A rider takes up brake-pad wear by turning this nut with finger and thumb. It raises a threaded barrel that holds the end of the cable housing.

Datum: the barrel's axis, with zero at the flat top of the arm's seat.

- Barrel: M6 x 1, kept from turning by the arm. At the lowest setting its head begins 7.4 mm above the seat.
- Seat: 15 mm across, with a notch straight across it, 5 mm in radius and 0.6 mm deep.
- The nut must catch in this notch every half turn and stay there under wire tension.
- It passes up to 600 N from barrel to seat.
- A rubber O-ring, 13 mm inside and 3 mm thick, gives the grip.
- Rain, grit and gloved fingers.
- Yearly need: 100,000.

The notch runs right across the seat, so a straight ridge under the nut meets it twice a turn, every 0.5 mm of barrel travel. The ridge's crest is rounded slightly tighter than the notch, so it drops fully in and can be turned out by hand. It widens upward into the nut's body, which carries the 600 N.

Ridge and body together fill the 7.4 mm under the barrel's head, all of it threaded. The body is a disc 15.5 mm across with a round groove. The groove's floor is 13.5 mm, so the 13 mm O-ring sits stretched and doesn't slip. It stands out to about 19.5 mm, for gloved fingers.

A ridge and a deep groove would take several cuts from bar. Die-casting in A380 aluminium forms both, with slides for the groove, and leaves only the thread to tap.

The part in CadQuery (millimetres):

```python
"""Adjuster nut."""

import cadquery as cq

M6 = 6
NOTCH_DEPTH = 0.6
WHEEL_D, WHEEL = 15.5, (2.4, 7.4)
ORING_CORD = 3
GROOVE_D = 13.5
WHEEL_MID = sum(WHEEL) / 2
bore = M6

# the ridge that clicks into the notch across the arm's seat
ridge = (
    cq.Workplane("XZ")
    .moveTo(-2.2, -0.05)
    .lineTo(-4.6, WHEEL[0])
    .lineTo(4.6, WHEEL[0])
    .lineTo(2.2, -0.05)
    .threePointArc((0, -NOTCH_DEPTH), (-2.2, -0.05))
    .close()
    .extrude(WHEEL_D / 2, both=True)
)
cone = (
    cq.Workplane("XZ")
    .polyline([(0, -1), (6.6, -1), (7.2, WHEEL[0]), (0, WHEEL[0])])
    .close()
    .revolve(360, (0, 0, 0), (0, 1, 0))
)
ridge = ridge.intersect(cone)

wheel = (
    cq.Workplane("XZ")
    .polyline([
        (0, WHEEL[0]), (WHEEL_D / 2 - 0.3, WHEEL[0]), (WHEEL_D / 2, WHEEL[0] + 0.5),
        (WHEEL_D / 2, WHEEL[1] - 0.5), (WHEEL_D / 2 - 0.3, WHEEL[1]), (0, WHEEL[1]),
    ])
    .close()
    .revolve(360, (0, 0, 0), (0, 1, 0))
)
groove = (
    cq.Workplane("XZ")
    .moveTo((GROOVE_D + ORING_CORD) / 2 + 0.05, WHEEL_MID)
    .circle(ORING_CORD / 2 + 0.05)
    .revolve(360, (0, 0, 0), (0, 1, 0))
)

nut = wheel.cut(groove).union(ridge)
nut = nut.cut(cq.Workplane("XY").circle(bore / 2).extrude(10, both=True))

result = nut
```
